This part carries the flask tray of a shaking incubator round a 25 mm circle at 400 rpm, with 12 kg on it pulling sideways with 263 N, in air of up to 65 °C. From its middle, with y to the rear, it meets a 76 mm hub below with four M6 threads at 45° on a 60 mm circle; rubber bushes for 20 mm holes at (±190, ±150); a flat 480 × 420 mm tray on top; 10 mm wide guide bars whose inner faces stand at x ±240.5 and y 210.5, with M4 screws at ±160 along each; two cones with 8.04 mm pegs, to be pressed into 8 mm holes at (±169.7, -199); and an M6 clinch nut for an 8.7 mm hole at (0, -169.7). The chamber's walls stand 242.8 mm from the orbit's centre at front and rear and 275 mm at the sides; spills are wiped off with 70% ethanol; 600 a year.

Everything on the orbit loads the crank, so weight decides the material. In aluminium the plate weighs 0.504 × 0.444 × 0.00635 × 2700 = 3.8 kg. In steel it would be 11.2 kg, and the extra 7.3 kg would add 7.3 × 21.9 = 160 N at 400 rpm.

I cut it by laser from 6.35 mm 6061-T6 plate, then drill, tap and anodise it, and ream the cones' two holes last, as the anodic layer would narrow them by about 0.01 mm. The guide bars set the outline: their outer faces lie at 250.5 and 220.5 mm, and 1.5 mm beyond them gives 504 × 444 mm. With the 12.5 mm throw the edge sweeps to 234.5 mm, 8.3 mm short of the front and rear walls.

The four hub screws are countersunk to 13.5 mm, so the tray lies flat over them. The sinks go 3.45 mm deep and leave 2.9 mm under the heads. The guide bars' M4 threads use the full plate thickness. The cones' two holes are reamed to 8 H7, which leaves the pegs 0.025 to 0.04 mm of interference; a drilled hole can come out too wide to grip them. The corner holes are 20 mm, to hold rubber that takes up the plate's growth.

The part in FreeCAD (millimetres):

```python
"""Table."""

import math

import FreeCAD as App
import Part
from FreeCAD import Vector

CLEAR = {3: 3.4, 4: 4.5, 5: 5.5, 6: 6.6, 8: 9}
SINKS = {4: 9, 6: 13.5}
CORNERS = [(x * 190, y * 150) for x in (-1, 1) for y in (-1, 1)]
BUSH_D = 20
HUB_PCD = 60
TABLE_SCREWS = [(HUB_PCD / 2 * math.cos(math.radians(a)), HUB_PCD / 2 * math.sin(math.radians(a))) for a in (45, 135, 225, 315)]
CONE_PEG = 8
TABLE_W, TABLE_D, TABLE_T, TABLE_R = 504, 444, 6.35, 15
TRAY_W = 480
TRAY_D = 420
TRAY_PLAY = 0.5
GRID = 28.28
GUIDE_W = 10
GUIDE_HOLES = (-160, 160)
GUIDES = [App.Placement(Vector(0, TRAY_D / 2 + TRAY_PLAY + GUIDE_W / 2, 0), App.Rotation())] + [
    App.Placement(Vector(s * (TRAY_W / 2 + TRAY_PLAY + GUIDE_W / 2), 0, 0), App.Rotation(Vector(0, 0, 1), -90 * s))
    for s in (-1, 1)
]
CONES, TRAY_SCREW = [(-6 * GRID, -199), (6 * GRID, -199)], (0, -6 * GRID)
GUIDE_SCREWS = [tuple(guide.multVec(Vector(x, 0, 0)))[:2] for guide in GUIDES for x in GUIDE_HOLES]
CLINCH_D = 8.7

table = Part.makeBox(TABLE_W, TABLE_D, TABLE_T, Vector(-TABLE_W / 2, -TABLE_D / 2, 0))
table = table.makeFillet(TABLE_R, [e for e in table.Edges if abs(e.Length - TABLE_T) < 1e-6])

holes = []
for places, d in (
    (GUIDE_SCREWS, 4),
    (CONES, CONE_PEG),
    (CORNERS, BUSH_D),
    ([TRAY_SCREW], CLINCH_D),
    (TABLE_SCREWS, CLEAR[6]),
):
    for x, y in places:
        holes.append(Part.makeCylinder(d / 2, TABLE_T + 2, Vector(x, y, -1)))
table = table.cut(holes)

sink_depth = (SINKS[6] - CLEAR[6]) / 2  # 90 degree countersink
sinks = [
    Part.makeCone(CLEAR[6] / 2, SINKS[6] / 2, sink_depth, Vector(x, y, TABLE_T - sink_depth))
    for x, y in TABLE_SCREWS
]
table = table.cut(sinks)

result = table
Part.show(result)
```
